A long sheet-metal cover, 135 mm high with a front nose of 50 mm radius, stands on a machine's desk beside the work table, and this piece closes its side towards the table so that glue, dust and sleeves stay out. From the nose's foremost point, the mount of an axis motor passes through that side from 326 to 390 mm back and from 63 to 130 mm above the desk, while the table's top lies 62 mm up and its edge 15 mm away. The cover is lowered over the motor from above and has the same piece on both sides of the machine, so 400 are needed a year; nothing loads it but a passing hand.

A closed wall with a window for the motor's mount could not be lowered over it, so the cheek simply ends ahead of the mount. At the foot it is 322 mm long, which leaves 4 mm. From table height upward its rear edge slants forward to 300 mm at the top. The side behind the mount stays open. That misses the brief: the cover is 615 mm long, so 615 - 322 = 293 mm of its side still lets in glue, dust and sleeves, less what the mount fills on the right. This cheek's rear edge must stand upright at 322 mm, and a second flat cheek, also 135 mm high and welded to the cover's top edge, must close the rest to the rear end: from 394 mm on the right, which leaves the mount 4 mm there too, and from 322 mm on the left, where there is no mount. Both still come down with the cover from above.

It is a flat piece of DC01, 1.52 mm thick, cut by laser. The front edge repeats the cover's 50 mm nose and the top edge its height of 135 mm, so the cheek lies flush against the cover's edge and is welded along it. That seam stiffens the sheet, so it needs no bends.

Without bends or countersinks it has no hand: turned over, the same blank fits the other side of the machine.

The part in CadQuery (millimetres):

```python
"""Inner cheek. It ends ahead of the motor's mount; only the right cover has a motor under it."""

import cadquery as cq

SKIN = 1.52
DESK_Z = 670
FRAME_Z = DESK_Z - SKIN
PAD_H = 3.42
TABLE_T = 60
TABLE_Z = FRAME_Z + PAD_H + TABLE_T
COVER_H = 135
COVER_R = 50
CHEEK_TOP_L, CHEEK_FOOT_L = 300, 322


def side(x):
    return cq.Workplane("YZ", origin=(x, 0, 0))


result = (
    side(-SKIN / 2)
    .polyline([(0, 0), (CHEEK_FOOT_L, 0), (CHEEK_FOOT_L, TABLE_Z - DESK_Z), (CHEEK_TOP_L, COVER_H), (0, COVER_H)])
    .close()
    .extrude(SKIN)
    .edges("|X and <Y and >Z")
    .fillet(COVER_R)
)
```
